Needed: a sliding lock for one end of a tray that is pressed down over two pointed posts. It must snap in by itself and let go when pinched. Datum: tray centre, z from the bed it slides on, in mm.

- Posts at (132, ±63.5): heads 12.7 across with a 0.4 edge, necks 7.5. With the tray pressed fully down, the heads' undersides stand 3.3 above the bed. Load: about 15 N per post, 20 N at the worst one.
- Studs on the tray: 6.4 across at (130, ±42), with washers 2.8 above the bed.
- A fixed pad fills x 87 to 111, y ±12. Ribs with inner faces at y ±19.9 run inward from x 110.
- Spring: 6 across, starts at the pad (x 111), 16 long, 7 N outward rising by 1.3 N/mm, in a trough 6.6 wide and 6.7 deep. The trough's walls are 2.2 thick; beyond them the tray is open to the same depth, out to y ±19.9.
- Release: inward, at most 25 N by gloved fingers.
- Wiped with ethanol. 4,000 a year.

The lock slides on plastic thousands of times, so it is moulded in acetal, as a flat bar 2.5 mm thick, which leaves 0.8 mm to slip in under the heads.

Two forks, 14.5 mm wide and open at the outer edge, straddle the posts. The spring pushes their closed ends 2.2 mm under the heads; less the heads' edge, 1.8 mm bears. Slots on the studs allow 3.5 mm of travel, so a full pinch clears the heads by 1.3 mm.

A pinch off centre would skew a short, wide bar. A tongue 39.5 mm wide therefore runs 60 mm between the ribs, with a window round the pad. A small lug reaches down into the trough as the spring's seat, and an upright grip 40 mm wide takes the fingers.

Release takes 9 N of spring plus friction under 30 N on two faces: 21 N at 0.2, but 30 N, too much, at 0.35. To be tested.

The part in OpenSCAD (millimetres):

```openscad
// Latch. A bar whose two forks catch under the heads of the posts; pinched inward, it lets go. A tongue between the carrier's ribs keeps it square.

$fn = 96;
eps = 0.01;

WALL = 3;
DRAFT = 1;
PLATE_T = 1;
POST_X = 132;
POST_Y = 63.5;
POST_D = 12.7;
CATHODE_Z = 47.3;
BED_Z = 58;
RIB_T = 2.2;
RIB_Y = 21;
GRIP_X = 111;
PAD_W = 24;
LATCH_GRIP_X = 136.5;
LATCH_GRIP_Z = 72;
LATCH_X = [115.5, 142];
LATCH_Y = 76;
LATCH_T = 2.5;
LATCH_TRAVEL = 3.5;
CATCH = 2.2;
TONGUE_X = 50;
LATCH_SET_IN = 7;
STUD_X = 130;
STUD_Y = 42;
STUD_D = 6.4;
TROUGH_Y = 3.3;
PLAY = 0.3;
LATCH_SPRING_L = 16;
CARRIER_Z = CATHODE_Z + PLATE_T;

fork_w = POST_D + 1.8;
slot_w = STUD_D + 0.8;
seat_x = GRIP_X + LATCH_SPRING_L;
tongue_y = RIB_Y - (RIB_T + PLAY) / 2;
window_x = GRIP_X - PAD_W - LATCH_SET_IN - 1;

module oblong(x0, x1, y0, y1) {
    translate([x0, y0]) square([x1 - x0, y1 - y0]);
}

module slot(length, width) {
    hull()
        for (side = [-1, 1])
            translate([side * (length - width) / 2, 0]) circle(d = width);
}

// Rounds every corner of an outline, outer and inner.
module rounded(r) {
    offset(r = -r) offset(delta = r)
        offset(r = r) offset(delta = -r)
            children();
}

// A sharp-cornered block hanging from z = 0 and narrowing on its way down.
module hanging_prism(x0, x1, y0, y1, depth, draft) {
    w = x1 - x0;
    l = y1 - y0;
    inset = depth * tan(draft);
    translate([(x0 + x1) / 2, (y0 + y1) / 2, 0])
        mirror([0, 0, 1])
            translate([0, 0, -eps])
                linear_extrude(height = depth + eps, scale = [1 - 2 * inset / w, 1 - 2 * inset / l])
                    square([w, l], center = true);
}

// A block standing on z = 0 and narrowing on its way up, its corners and top edges rounded.
module standing_prism(x0, x1, y0, y1, height, draft, corner, end) {
    arc_z = height - end;
    arc_r = corner - arc_z * tan(draft) - end / cos(draft);
    steps = 24;
    profile = concat(
        [[0, -eps], [corner, -eps], [corner, 0]],
        [for (i = [0 : steps])
            let (a = draft + (90 - draft) * i / steps)
                [arc_r + end * cos(a), arc_z + end * sin(a)]],
        [[0, height]]
    );
    hull()
        for (x = [x0 + corner, x1 - corner], y = [y0 + corner, y1 - corner])
            translate([x, y, 0]) rotate_extrude() polygon(profile);
}

module plate() {
    linear_extrude(height = LATCH_T)
        difference() {
            rounded(1.5)
                difference() {
                    union() {
                        oblong(LATCH_X[0], LATCH_X[1], -LATCH_Y, LATCH_Y);
                        oblong(TONGUE_X, LATCH_X[0] + 1, -tongue_y, tongue_y);
                    }
                    oblong(window_x, LATCH_X[0], -PAD_W / 2 - 1, PAD_W / 2 + 1);  // round the pad
                }
            for (y = [-POST_Y, POST_Y])
                translate([POST_X - POST_D / 2 + CATCH + 1.5 * fork_w, y])
                    slot(3 * fork_w, fork_w);
            for (y = [-STUD_Y, STUD_Y])
                translate([STUD_X + LATCH_TRAVEL / 2, y])
                    slot(STUD_D + LATCH_TRAVEL, slot_w);
        }
}

union() {
    plate();

    // finger grip
    translate([0, 0, LATCH_T])
        standing_prism(LATCH_GRIP_X - 3, LATCH_GRIP_X, -20, 20,
                       LATCH_GRIP_Z - BED_Z - LATCH_T, DRAFT, corner = 1.2, end = 0.6);

    // spring seat
    hanging_prism(seat_x, seat_x + 2.5, PLAY - TROUGH_Y, TROUGH_Y - PLAY,
                  BED_Z - (CARRIER_Z + WALL + PLAY), 0.5);

    // runners astride the trough
    for (side = [-1, 1])
        translate([0, side * (TROUGH_Y + RIB_T + PLAY / 2 + 1), 0])
            hanging_prism(LATCH_X[0] + 1, LATCH_X[1] - 3, -1, 1, LATCH_T, 0.5);
}
```
